A robot arm stands on the top plate of our floating base and tips it with up to 500 N m. Please design that plate. Positions are x/y in mm from its centre. Arm: four M10 on a 132 square, 6 mm pins at 73/45 and -73/-45. Six posts below, at 0/±359 and ±261/±341 (corners at 45°), two M8 each, 32 apart. Cable plugs: 100 mm at 0/0; 50 at -215/-230, 175/258; 40 at 140/-267; 32 at -240/190, 236/-140; 20 at -25/240, -72/-160. M4: button box, x 0/±109, y ±86 round 113.5/-267; from below, hood 84 x 196 round 175/258, and pairs 46 apart at both 20 mm plugs. M6: computer 139 x 100 round 167/8; pendant -154/209, -114/239; tank below, 63/-310, -151/-310. Cladding at x ±294, y ±374, corners cut 45, M4 into the edges. A crane lifts 272 kg by it. One yearly.

The arm's four screws settle the thickness. 500 N m over two screws on a 132 mm lever pulls each with about 1.9 kN, and every hard stop repeats it. In 20 mm of S235 the M10 threads run right through, with no nuts to reach from inside the closed base.

The plate weighs 0.42 m² x 20 mm x 7,850 kg/m³ = 66 kg, which also steadies the base.

Outline and cable holes are cut by laser; threads and narrow holes follow in a jig. Four M12 threads near the edges take eye bolts for the crane. Four chains never share a stiff plate's load equally, so we count on two: about 1.3 kN each, or 1.9 kN along a chain that slants by 45°. An M12 eye bolt carries 3.4 kN straight up, but only 2.4 kN at 45°, so the chains must slant no further. The posts' M8 screws are countersunk, so the top stays flat for what stands on it. Hood, stop station and charging socket are held from below through plain 4.5 mm holes. The M4 threads in the edges sit at mid-thickness. Four spare M6 threads lie near the sides. Two of them, at 281/22 and 281/37, keep clear of the eye bolt at 270/60. Its 30 mm collar and the head of an M6 blanking screw need 20 mm between the threads, and the nearer one is 25 mm away. At 281/47 it would be only 17 mm away, and the eye bolt couldn't seat. Powder coating finishes the plate, with the seats masked.

The part in FreeCAD (millimetres):

```python
"""Deck. x and y run from its centre; z runs from the ground, so its underside is at 446 and its top at 466."""

import math
import FreeCAD as App
import Part
from FreeCAD import Vector

EDGE = 0.5  # countersinks are cut from this far above the face
SINK = 0.3  # countersunk heads lie this far under the top face
CLEAR = {3: 3.4, 4: 4.5, 5: 5.5, 6: 6.6, 8: 9, 10: 11}  # ISO 273 medium
SUNK_HEAD = 2.24  # ISO 10642, times the thread
FOOT_BOLTS = 132
FOOT_BOLT = 10
FOOT_PIN, FOOT_PIN_LONG, FOOT_PINS = 6, 16, [(73, 45), (-73, -45)]
WIDE, LONG, DECK_Z, BEVEL, SHEET = 592, 752, 466, 46, 2
DECK_T, FLOOR_Z, FLOOR_T = 20, 56, 25
FLOOR_TOP, DECK_UNDER = FLOOR_Z + FLOOR_T, DECK_Z - DECK_T
POST, POST_SCREWS = (60, 30), 32
TOP_ROW = 456
END_SCREWS = 190
SIDE_SCREWS = 260
LIFT_THREAD, LIFT_POINTS = 12, [(-255, -290), (-255, 290), (270, -60), (270, 60)]  # for DIN 580 eye bolts, which come out once the rig is on its slab
DECK_SCREWS = [(-281, -311), (281, -311), (281, 22), (281, 37)]  # they blank spare threads for test gear, clear of the eye bolts' 30 mm collars
EAR = 14  # the two screws of the tank below lie this much further apart than it is long
RESERVOIR = (54, 200)
RESERVOIR_AT = (-44, -310)
HOUSING_AT = (113.5, -267)
HOUSING_SCREWS = [(x, y) for x in (-109, 0, 109) for y in (-86, 86)]
HOOD_AT = (175, 258)
HOOD_SCREWS = (84, 196)
COMPUTER_AT = (167, 8)
COMPUTER_SCREWS = (139, 100)
STATION_AT = (-25, 240)
SOCKET_AT = (-72, -160)
STAND_TURN = 127
STAND_AT = (-110, 192)
STAND_W = 80
STAND_FOOT = 60
ENTRIES = {"buttons": ((140, -267), 40),
           "computer": ((-215, -230), 50),
           "hood": (HOOD_AT, 50),
           "pendant": ((-240, 190), 32),
           "receiver": ((236, -140), 32),
           "arm": ((0, 0), 100),
           "station": (STATION_AT, 20),
           "socket": (SOCKET_AT, 20)}
MARKER_ARM_Z = 456


def pos(x, y, z=0):
    return App.Placement(Vector(x, y, z), App.Rotation())


def rot_x(angle):
    return App.Placement(Vector(0, 0, 0), App.Rotation(Vector(1, 0, 0), angle))


def rot_z(angle):
    return App.Placement(Vector(0, 0, 0), App.Rotation(Vector(0, 0, 1), angle))


def grid(spacing, z=0, at=(0, 0), down=False):
    """The corners of a rectangle, or the ends of a line if one side is 0."""
    xs, ys = (sorted({-s / 2, s / 2}) for s in spacing)
    return [pos(at[0] + x, at[1] + y, z) * rot_x(180 * down) for x in xs for y in ys]


def holes(shape, places, d, depth):
    drill = Part.makeCylinder(d / 2, depth, Vector(0, 0, -depth))
    return shape.cut([drill.transformed(place.toMatrix()) for place in places])


def sunk_holes(shape, places, m, depth):
    places = [place * pos(0, 0, EDGE) for place in places]
    r = SUNK_HEAD * m / 2 + SINK + EDGE
    sink = Part.makeCone(0, r, r, Vector(0, 0, -r))  # 90 degrees
    shape = shape.cut([sink.transformed(place.toMatrix()) for place in places])
    return holes(shape, places, CLEAR[m], depth + EDGE)


def foot_bolts(z):
    return grid((FOOT_BOLTS, FOOT_BOLTS), z)


def foot_pins(z):
    """Two pins locate the arm on the deck."""
    return [pos(*at, z) for at in FOOT_PINS]


def wall(side):
    """The inner face of a panel, with x along it, y up and z outward."""
    turn = {"front": 0, "right": 90, "rear": 180, "left": 270}[side]
    return rot_z(turn) * pos(0, -((LONG if turn % 180 == 0 else WIDE) / 2 - SHEET)) * rot_x(90)


def bevel(sx, sy):
    """The inner face of a corner strip, likewise."""
    turn = math.degrees(math.atan2(sy, sx)) + 90
    return pos(sx * (WIDE - BEVEL) / 2, sy * (LONG - BEVEL) / 2) * rot_z(turn) * pos(0, SHEET) * rot_x(90)


SIDES = ("front", "right", "rear", "left")
CORNERS = [(1, -1), (1, 1), (-1, 1), (-1, -1)]


def top_screws(side):
    pitch = END_SCREWS if side in ("front", "rear") else SIDE_SCREWS
    return [pos(k * pitch, TOP_ROW) for k in (-1, 0, 1)]


def post_places():
    """Four corner posts, and one behind the middle of the front and the rear."""
    return [face * pos(0, FLOOR_TOP, -POST[1] / 2) * rot_x(-90) for face in [bevel(*c) for c in CORNERS] + [wall("front"), wall("rear")]]


def post_screws(z):
    return [post * place for post in post_places() for place in grid((POST_SCREWS, 0), z - FLOOR_TOP)]


def plate(z, thick):
    x, y = WIDE / 2 - SHEET, LONG / 2 - SHEET
    c = BEVEL - SHEET * (2 - math.sqrt(2))
    points = [(x - c, -y), (x, -y + c), (x, y - c), (x - c, y),
              (-x + c, y), (-x, y - c), (-x, -y + c), (-x + c, -y)]
    plan = Part.makePolygon([Vector(px, py, z) for px, py in points + points[:1]])
    return Part.Face(plan).extrude(Vector(0, 0, thick))


def ear_holes(size, z):
    return grid((0, size[1] + EAR), z)


def deck_units():
    """Where M4 screws go up through the deck."""
    under = dict(z=DECK_UNDER, down=True)
    return {"hood": grid(HOOD_SCREWS, at=HOOD_AT, **under), "units": grid((46, 0), at=STATION_AT, **under) + grid((46, 0), at=SOCKET_AT, **under)}


def housing_screws(z):
    return [pos(*at, z) for at in HOUSING_SCREWS]


def stand_place():
    return pos(*STAND_AT, DECK_Z) * rot_z(STAND_TURN)


def stand_screws(z):
    return grid((0, STAND_W - 30), z, (STAND_FOOT - 20, 0))


def reservoir_place():
    return pos(*RESERVOIR_AT, DECK_UNDER) * rot_z(90) * rot_x(180)


deck = plate(DECK_UNDER, DECK_T)
for at, d in ENTRIES.values():
    deck = holes(deck, [pos(*at, DECK_Z)], d, DECK_T)
deck = holes(deck, foot_bolts(DECK_Z), FOOT_BOLT, DECK_T)
deck = holes(deck, [pos(*at, DECK_Z) for at in LIFT_POINTS], LIFT_THREAD, DECK_T)
deck = holes(deck, [pos(*HOUSING_AT) * place for place in housing_screws(DECK_Z)], 4, 12)
deck = holes(deck, grid(COMPUTER_SCREWS, DECK_Z, COMPUTER_AT) + [reservoir_place() * hole for hole in ear_holes(RESERVOIR, 0)], 6, 14)
deck = holes(deck, [pos(*at, DECK_Z) for at in DECK_SCREWS], 6, 14)
deck = holes(deck, foot_pins(DECK_Z), FOOT_PIN, FOOT_PIN_LONG / 2 + 3)
deck = sunk_holes(deck, post_screws(DECK_Z), 8, DECK_T)
deck = holes(deck, sum(deck_units().values(), []), CLEAR[4], DECK_T)
deck = holes(deck, [stand_place() * place for place in stand_screws(0)], 6, DECK_T)
deck = holes(deck, [wall(side) * place for side in SIDES for place in top_screws(side)], 4, 12)
deck = holes(deck, [bevel(*c) * pos(0, MARKER_ARM_Z) for c in CORNERS], 4, 11)

result = deck
Part.show(result)
```
